In a small R-134a chiller, liquid at about 16 bar must reach the evaporator at about 3 bar, at the rate for roughly 81 W of cooling. Coordinates in mm from the cabinet's front lower corner at the electrical end: x rearward, y along, z up.

- Start: a drier whose outlet, 1.7 mm bore, is at (108, 20, 34) and faces rearward.
- End: a reducer, 1.7 mm bore, with its mouth at (122, 278.7, 205.5), also facing rearward. Its bore is 12 mm long.
- The 7.94 mm suction line rises at x = 164, y = 32 from z = 70 to 180, runs along to y = 361 and drops to z = 97. The liquid should give heat to it.
- A round pocket in the foam, 25.8 mm in diameter, stands at (122, 320) from z = 97 to 209.
- Pressures should level out after each stop, so that the motor restarts unloaded.
- 2,000 a year.

A long fine tube gives the pressure drop with no moving part, and lets the two sides level out after a stop. I choose 1.6 mm copper tube with a 0.6 mm bore, 3.2 m long. I estimate that it meters about 86 W, to be tested on a prototype.

From the drier it joins the suction line and follows it 4.77 mm from its axis, which is just touching. About 450 mm can be soldered there, so the liquid is cooled and the returning vapour warmed.

The route uses less than a metre. The spare length becomes 33 turns of 12 mm radius: 33 × 2π × 12 = 2.49 m. The coil is 25.6 mm across and fits the foam pocket, where it cannot swing or sweat. Its pitch is 3.1 mm, so the turns stay apart.

The tube runs 18 mm into the drier and 22 mm in from the reducer's mouth, well beyond the braze, so filler is unlikely to reach and block the bore.

The part in FreeCAD (millimetres):

```python
"""Capillary. Its origin is the middle of its end in the drier, at (90, 20, 34) from the cabinet's corner; the axes run as the cabinet's."""

import math

import FreeCAD as App
import Part
from FreeCAD import Vector

TANK_X = 59
TANK_Y = 320
TANK_D = 76.2
PLAY = 0.1  # on the diameter, in every brazed socket
SOCKET = 8  # depth of a brazed socket
QUARTER = (6.35, 0.7)
SUCTION = (7.94, 0.75)
CAPILLARY = (1.6, 0.5)
COIL_R, COIL_PITCH, COIL_TURNS, COIL_Z = (TANK_D + QUARTER[0] + PLAY) / 2, 7, 15.5, 97
COIL_TOP = COIL_Z + COIL_PITCH * COIL_TURNS
JOINT_X, RUN_X, RUN_Z, SUCTION_R = 118, 164, 180, 16  # the evaporator's tails end at JOINT_X, inside the foam; the suction line runs along at RUN_X and RUN_Z
CAPILLARY_OFFSET, CAPILLARY_ENTRY = (SUCTION[0] + CAPILLARY[0]) / 2, 18  # its ends reach well past the braze
CAPILLARY_COIL_X, CAPILLARY_COIL_R, CAPILLARY_TURNS = 63, 12, 33  # from the tank's axis, in a pocket of the foam
CAPILLARY_R, CAPILLARY_RISE = SUCTION_R - CAPILLARY_OFFSET, COIL_TOP - CAPILLARY_OFFSET - COIL_Z
CONDENSER_YS = (20, 244)
CONDENSER_Z = 34
CONDENSER_END_X = 36
DRIER_L = 80
DRIER_X = CONDENSER_END_X - SOCKET
SUCTION_STUB = (143, 32, 70)


def bent_line(points, radii):
    """A polyline with its inner corners rounded, one radius to a corner."""
    points = [Vector(*p) for p in points]
    edges = []
    start = points[0]
    for before, corner, after, radius in zip(points, points[1:], points[2:], radii):
        back = (before - corner).normalize()
        ahead = (after - corner).normalize()
        half = back.getAngle(ahead) / 2
        enter = corner + back * (radius / math.tan(half))
        leave = corner + ahead * (radius / math.tan(half))
        middle = corner + (back + ahead).normalize() * (radius / math.sin(half) - radius)
        edges.append(Part.LineSegment(start, enter).toShape())
        edges.append(Part.Arc(enter, middle, leave).toShape())
        start = leave
    edges.append(Part.LineSegment(start, points[-1]).toShape())
    return Part.Wire(edges)


def tube(size, run, heading, coiled=False):
    """A tube along its centre line, its first end square to the heading."""
    d, wall = size
    start = run.Vertexes[0].Point
    outer, inner = [
        run.makePipeShell([Part.Wire(Part.Circle(start, heading, r).toShape())], True, coiled)
        for r in (d / 2, d / 2 - wall)
    ]
    return outer.cut(inner)


LOW_TAIL_Y, HIGH_TAIL_Y = TANK_Y + COIL_R, TANK_Y - COIL_R
LEAD_X, LEAD_Z, SPARE_X = RUN_X - CAPILLARY_OFFSET, COIL_Z + CAPILLARY_OFFSET, TANK_X + CAPILLARY_COIL_X + CAPILLARY_COIL_R
CAPILLARY_ROUTE = [(DRIER_X + DRIER_L - CAPILLARY_ENTRY, CONDENSER_YS[0], CONDENSER_Z), (LEAD_X, CONDENSER_YS[0], CONDENSER_Z),
                   (LEAD_X, SUCTION_STUB[1], SUCTION_STUB[2] + 40), (LEAD_X, SUCTION_STUB[1], RUN_Z), (LEAD_X, LOW_TAIL_Y, RUN_Z),
                   (LEAD_X, LOW_TAIL_Y, LEAD_Z), (SPARE_X, LOW_TAIL_Y, LEAD_Z), (SPARE_X, TANK_Y, LEAD_Z)]
CAPILLARY_END = [(SPARE_X, TANK_Y, COIL_TOP), (SPARE_X, HIGH_TAIL_Y, COIL_TOP), (JOINT_X - CAPILLARY_ENTRY, HIGH_TAIL_Y, COIL_TOP)]


def capillary_runs():
    """From the drier along the suction line, up a coil in the foam and into the evaporator: 3.2 m of 0.6 bore."""
    lead = bent_line(CAPILLARY_ROUTE, [SUCTION_R] * 4 + [CAPILLARY_R] * 2)
    coil = Part.makeHelix(CAPILLARY_RISE / CAPILLARY_TURNS, CAPILLARY_RISE, CAPILLARY_COIL_R, 0, True)  # left-handed
    coil.translate(Vector(SPARE_X - CAPILLARY_COIL_R, TANK_Y, LEAD_Z))
    return lead, coil, bent_line(CAPILLARY_END, [CAPILLARY_R])


lead, coil, end = capillary_runs()
tubes = [
    tube(CAPILLARY, coil, Vector(0, -1, 0), coiled=True),
    tube(CAPILLARY, end, Vector(0, -1, 0)),
]
result = tube(CAPILLARY, lead, Vector(1, 0, 0)).fuse(tubes, 0.001)
result.translate(Vector(*CAPILLARY_ROUTE[0]) * -1)
Part.show(result)
```
